We need the piece that lets a bench instrument's cover be screwed on from behind. The cover is an inverted U of 2.5 mm aluminium, painted after all work on it is done. No fastening may show on its top. The chassis has an upright rear wall of 1.2 mm steel that ends just under the cover.

Take the corner where the cover's underside meets the wall's inner face as datum. Three M4 countersunk screws come through the wall 8 mm below the cover's underside, at 0 and 95 mm to either side of the middle. The underside is flat to 118 mm either side. The screws must go in blind, with the cover closed.

Users lift the instrument by its cover: allow 65 N on this piece alone. 1,000 a year.

Two faces at right angles have to be joined, so a length of stock angle does it, 15 x 15 x 2 mm. One leg lies under the cover, the other against the rear wall. It is 6063 aluminium, so it can be stitch-welded to the aluminium cover from inside. The heat can mark the top, which is therefore dressed flat before painting, and then nothing shows there.

Nobody can hold a nut once the cover is closed, and 2 mm of aluminium is thin for an M4 thread. The upright leg therefore has three 5.4 mm holes for M4 clinch nuts, pressed in before welding. They sit 8 mm from the heel, at 0 and ±95 mm, to meet the screws. That leaves 6 mm between a nut's centre and the inside of the other leg, enough for a nut about 8 mm across.

The bar is 210 mm long, 10 mm past the end holes, and stays on the cover's flat. It is sawn and drilled, with no tool to pay for.

CAD program (build123d, mm):

```python
"""Top rail, drawn lying on its upright leg.

The origin is the brief's datum corner, at the middle of the bar. X runs along the wall,
Y points down from the cover's underside and Z forward from the wall's inner face.
"""

from build123d import *

CLINCH_4 = 5.4
LUG, LUG_T, LUG_END, LUG_HOLE = 15, 2, 10, 8  # leg, its thickness, length past the end holes, holes from the heel
STUD_HOLE = 4
TOP_SCREWS = (-95, 0, 95)
nuts = TOP_SCREWS
studs = ()

with BuildPart() as bar:
    with BuildSketch(Plane.YZ):
        Polygon((0, 0), (LUG, 0), (LUG, LUG_T), (LUG_T, LUG_T), (LUG_T, LUG), (0, LUG), align=None)
    extrude(amount=max(nuts) + LUG_END, both=True)
    for d, places in ((CLINCH_4, nuts), (STUD_HOLE, studs)):
        for x in places:
            with Locations((x, LUG_HOLE, LUG_T)):
                Hole(d / 2)

result = bar.part
```
